- A small pilot who rises out of a toy's cockpit when the window comes round, and is pressed back when it leaves.
- Datum: the head's vertical axis is x 0 and the cockpit side is +x; he slides along x at height z 151; mm.
- Guide: a round bore, Ø17.5 at the cockpit floor (x 11.5), slightly wider inward. Its sleeve ends at x −2.7.
- Cam: a rib 1.3 thick at z 151 presses his tip to x 17 and lets it out by 5.7.
- Spring: Ø8 outside, 0.5 wire, 0.7 to 1.4 N. It stands on a cross 8.6 wide at x −8 and needs a seat at x 6 when he is pressed in.
- Room behind the sleeve: a round cabin about the vertical axis, of 14.6 radius at z 151 and 14.2 at z 141.
- He must not leave the head. 150,000 a year.

The cam sweeps sideways over his tip, so the tip is a dome of 8.5 mm radius, which also makes the helmet. Behind it a long skirt guides him in the bore with 0.25 mm of play a side.

He is a hollow cup with a 1.6 mm wall, because the spring and its stand have to fit inside him. A cross of ribs in the dome gives the spring its seat at x 6. A smaller cross stands inside the coils and keeps them central.

At the open end a flange of 9.8 mm radius overlaps the sleeve by about 0.9 mm. It stops him after 5.7 mm and keeps him in the head. It still clears the cabin wall when he is pressed in.

The piece is an ABS injection moulding, drawn along x and parted at the flange. The skirt widens by 0.6° toward that parting, which matches the widening bore.

CAD program (CadQuery, mm):

```python
"""Pilot. A helmeted cup, drawn pressed in; its flange stops on the cockpit's sleeve."""

import math
import cadquery as cq

FAR = 45  # past any wall of a shell
WALL = 2.0
RIB = 1.3
DRAFT = 0.6
SLIDE_PLAY = 0.25
PILOT_Z = 151
PILOT_R = 8.5
PILOT_WALL = 1.6
PILOT_FLANGE_R = 9.8
PILOT_FLANGE_X = -8.4
SPRING_D = 8
SPRING_WIRE = 0.5
SPRING_X = (-8, 6)
PILOT_CAM = (17, 22.8)  # half axes of the oval rib in the nose that presses the pilot in
PILOT_X = PILOT_CAM[0] - PILOT_R


def tan(degrees):
    return math.tan(math.radians(degrees))


def rib(tip, root, width, height):
    """A rib, sized at its tip, that widens toward its root."""
    length = root - tip
    grow = 2 * length * tan(DRAFT)
    plane = cq.Plane(origin=(root, 0, PILOT_Z), xDir=(0, 1, 0), normal=(-1, 0, 0))
    return cq.Workplane(plane).rect(width + grow, height + grow).extrude(length, taper=DRAFT)


def spring_seat(x):
    """A cross of ribs that the pilot's spring stands on, with a smaller cross inside its coils."""
    seat = cq.Workplane("XY")
    root, thickness = x + FAR / 3, RIB - 0.2
    for start, half in ((x, SPRING_D / 2 + 0.3), (x - 2 * WALL, SPRING_D / 2 - SPRING_WIRE - SLIDE_PLAY)):
        seat = seat.add(rib(start, root, 2 * half, thickness))
        seat = seat.add(rib(start, root, thickness, 2 * half))
    return seat.combine()


def pilot_form(inset=0):
    end = PILOT_FLANGE_X - PILOT_WALL - (1 if inset else 0)
    r = PILOT_R - inset
    middle, top = (
        (PILOT_X + r * math.cos(math.radians(a)), r * math.sin(math.radians(a)))
        for a in ((90 - DRAFT) / 2, 90 - DRAFT)
    )
    return (
        cq.Workplane("XY", origin=(0, 0, PILOT_Z))
        .moveTo(PILOT_X + r, 0)
        .threePointArc(middle, top)
        .lineTo(end, top[1] + (PILOT_X - end) * tan(DRAFT))
        .lineTo(end, 0)
        .close()
        .revolve(360, (0, 0), (1, 0))
    )


flange_end = PILOT_FLANGE_X - PILOT_WALL
flange = (
    cq.Workplane("XY", origin=(0, 0, PILOT_Z))
    .polyline([
        (PILOT_FLANGE_X, 0),
        (PILOT_FLANGE_X, PILOT_FLANGE_R),
        (flange_end, PILOT_FLANGE_R + PILOT_WALL * tan(DRAFT)),
        (flange_end, 0),
    ])
    .close()
    .revolve(360, (0, 0), (1, 0))
)

result = (
    pilot_form()
    .union(flange)
    .cut(pilot_form(PILOT_WALL))
    .union(spring_seat(SPRING_X[1]).intersect(pilot_form(PILOT_WALL / 2)))
)
```
